An air cylinder raises the cradle that holds our wall climber. We need the crossbar that takes the cylinder's push into the cradle's frame, one a year.

Zero is the axis of the piston rod. The rod ends in a flat face with an M12 thread, 24 deep. On either side the frame offers a flat vertical steel face, 150 from the axis. It reaches from 52 in front of the axis to 28 behind it and runs well above and below the rod's end.

The crossbar sits on the rod's end. The fixed mast stops 10 below that level, so nothing may hang down. There are 190 free above. The cylinder pushes with 3,016 N at 6 bar, and the screw into the rod must be reachable from above.

This is a beam loaded in the middle, and a length of flat bar is the simplest form of it. S235 bar, 60 × 25, is sawn to 300 so that it fits between the two faces, and is welded to them. One hole is drilled.

I treat the ends as free, which is the harder case. The moment is 3,016 × 300 / 4 = 226 Nm. The weakest section is at the hole: (60 - 13.5) × 25² / 6 = 4,844 mm³, so the stress is 47 MPa, a fifth of yield.

The 13.5 hole gives an M12 screw some play, so the rod can find its own line. With a 45 mm screw, 20 of thread engage in the rod. The underside is flat, which keeps the full 10 to the mast.

CAD program (FreeCAD, mm):

```python
"""Cradle yoke."""

import FreeCAD as App
import Part
from FreeCAD import Vector

CLEAR = {3: 3.4, 4: 4.5, 5: 5.5, 6: 6.6, 8: 9, 10: 11, 12: 13.5}  # clearance holes, ISO 273

CRADLE_LEG = (648, 170)
YOKE_T = 25

LEG_D, LEG_SIDE = CRADLE_LEG
t = YOKE_T

yoke = Part.makeBox(60, 2 * (LEG_SIDE - 20), t, Vector(-30, 20 - LEG_SIDE, 0))
hole = Part.makeCylinder(CLEAR[12] / 2, t)

result = yoke.cut(hole)
Part.show(result)
```
